- A backing under the heads of the M2 x 8 screws that hold a sheet arm to a servo's horn, at a robot's shoulders, elbows and ankles.
- Horn: 22 mm in diameter, 6 mm thick, eight M2 threads on a 16 mm circle.
- Arm: 2 mm aluminium with a round end of 12 mm radius about the same axis, and a 5 mm hole in its middle.
- Stall torque, in both directions: 4.1 N m on eight screws at the ankles, up to 3.4 N m on four screws at shoulders and elbows.
- 60 a year.

Four or eight small heads should press on the arm as one ring, so a flat washer with all eight holes lies under them. The shoulder is the worst case: each of its four screws answers for 3.4 / 0.008 / 4 = 106 N, which is best carried by friction between well-clamped faces.

I laser it from 1.5 mm 5052 sheet. Disc and arm are then 3.5 mm thick together, and an M2 x 8 screw still has 4.5 mm in the 6 mm horn. The diameter is 23 mm: it covers the horn and stays 0.5 mm inside the arm's round end, so no rim stands out to catch a lead. The holes are 2.4 mm, and the 5 mm hole in the middle continues the arm's. Tumbling takes off the burrs, which would otherwise hold the disc off the arm.

CAD program (OpenSCAD, mm):

```openscad
// Horn disc.

$fn = 96;

CLEAR = 2.4;  // M2, ISO 273 medium
LIGHT = 1.5;
HORN = 22;
HORN_CIRCLE = 16;
HORN_HOLES = 8;
DISC_HOLE = 5;


// Holes on a bolt circle.
module horn_holes(d, count, start = 45) {
    for (k = [0 : count - 1])
        rotate(start + 360 * k / count)
            translate([d / 2, 0])
                circle(d = CLEAR);
}


linear_extrude(LIGHT)
    difference() {
        circle(HORN / 2 + 0.5);
        horn_holes(HORN_CIRCLE, HORN_HOLES);
        circle(d = DISC_HOLE);
    }
```
